We need the lower body of a tote carrier that hangs on belts and sets down at stations. It hides the mechanism, and at a station it drops into a nest that must centre it, so it needs at least 10 degrees of taper all round low down. There it carries carrier and tote, 660 N in all.

Measure from the middle of the pan, at the height of the rim, x forward. Inside hangs a pan, 760 x 600 mm, with its underside 119 mm below the rim and end lips 30 mm deeper, 550 mm wide. It rests on the tub's floor through six M6 points at x ±125 and y -220, 35 and 220. End walls stand above the rim out to x ±432. An optical link 42 mm wide at x -160 looks out through the -y side, just below the rim. Depth may be up to 360 mm. Indoors, dry, 100 a year.

The piece is over 900 mm long and only 100 are needed, so I vacuum form it in ABS on one tool and rout the rim. The draw roughly doubles the sheet's area, so the sheet starts near twice the finished 3 mm.

The rim is 928 x 646 mm, which clears the pan and reaches past both end walls. Down to 92 mm the sides lean only 3 degrees, enough to leave the tool while keeping width for the pan. Below that knee they lean 15.5 degrees at the sides, 16 at the rear and 28 at the front, and that is the taper the nest uses. The floor lies 265 mm down. Its edge is rounded at 30 mm and the vertical corners at 45 to 90 mm, so the sheet doesn't thin to nothing there.

The six supports stand on the flat floor, about 110 N each. The floor can't carry that if the nest holds the tub by its taper alone: for 3 mm of ABS at 2200 MPa, clamped round a floor 540 mm wide, the plate formula gives 0.007 x 110 N x (540 mm)² / 5640 N mm = 40 mm of sag under one support near the middle, and though stretching holds it to less, several millimetres remain. So before the tub is made, the nest must get a flat bed of at least 300 x 480 mm under the six supports, which takes the weight, while its slopes stay 1 mm clear a side and only centre. A notch 46 mm wide and 42 mm deep lets the optical link see out.

The model, in FreeCAD:

```python
"""Tub."""

import FreeCAD as App
import Part
from FreeCAD import Vector

RIM_Z = 265
TUB_WALL = 3
TUB_ROWS = [  # z, rear end, front end, half width, rear and front corner radius
    (0, -440, 488, 323, 45, 85), (-92, -435, 483, 318, 75, 85), (-RIM_Z, -385, 392, 270, 90, 60)]
TUB_EDGE, TUB_KNEE = 30, 15
TUB_NOTCH = (-160, 46, 42)  # x, width, depth: for the data link
END_Y = 321


def tub_plan(z, rear, front, half, rear_r, front_r, inset=0, inset_x=None):
    inset_x = inset if inset_x is None else inset_x
    x0, x1, y = rear + inset_x, front - inset_x, half - inset
    rear_r, front_r = rear_r - inset, front_r - inset
    up = Vector(0, 0, 1)
    arcs = [
        Part.makeCircle(rear_r, Vector(x0 + rear_r, rear_r - y, z), up, 180, 270),
        Part.makeCircle(front_r, Vector(x1 - front_r, front_r - y, z), up, 270, 360),
        Part.makeCircle(front_r, Vector(x1 - front_r, y - front_r, z), up, 0, 90),
        Part.makeCircle(rear_r, Vector(x0 + rear_r, y - rear_r, z), up, 90, 180),
    ]
    edges = []
    for arc, following in zip(arcs, arcs[1:] + arcs[:1]):
        edges.append(arc)
        edges.append(Part.makeLine(arc.valueAt(arc.LastParameter),
                                   following.valueAt(following.FirstParameter)))
    return Part.Wire(edges)


def tub_row(z):
    """The section near the rim."""
    return [a + (b - a) * z / TUB_ROWS[1][0] for a, b in zip(*TUB_ROWS[:2])]


def tub_body(wall=0, above=0):
    _, knee, floor = TUB_ROWS
    plans = [
        tub_plan(*tub_row(above), wall),
        tub_plan(knee[0] + wall / 3, *knee[1:], wall),
        tub_plan(floor[0] + wall, *floor[1:], 0.75 * wall, 0.7 * wall),
    ]
    tub = Part.makeLoft(plans, True, True)
    floor_edges = [e for e in tub.Edges if abs(e.CenterOfMass.z - floor[0] - wall) < 0.01]
    tub = tub.makeFillet(TUB_EDGE - wall, floor_edges)
    knee_edges = [e for e in tub.Edges if abs(e.CenterOfMass.z - knee[0]) <= 2]
    return tub.makeFillet(TUB_KNEE - wall, knee_edges)


tub = tub_body().cut(tub_body(TUB_WALL))
notch = Part.makeBox(TUB_NOTCH[1], 30, 2 * TUB_NOTCH[2],
                     Vector(TUB_NOTCH[0] - TUB_NOTCH[1] / 2, -END_Y - 15, -TUB_NOTCH[2]))

result = tub.cut(notch)
Part.show(result)
```
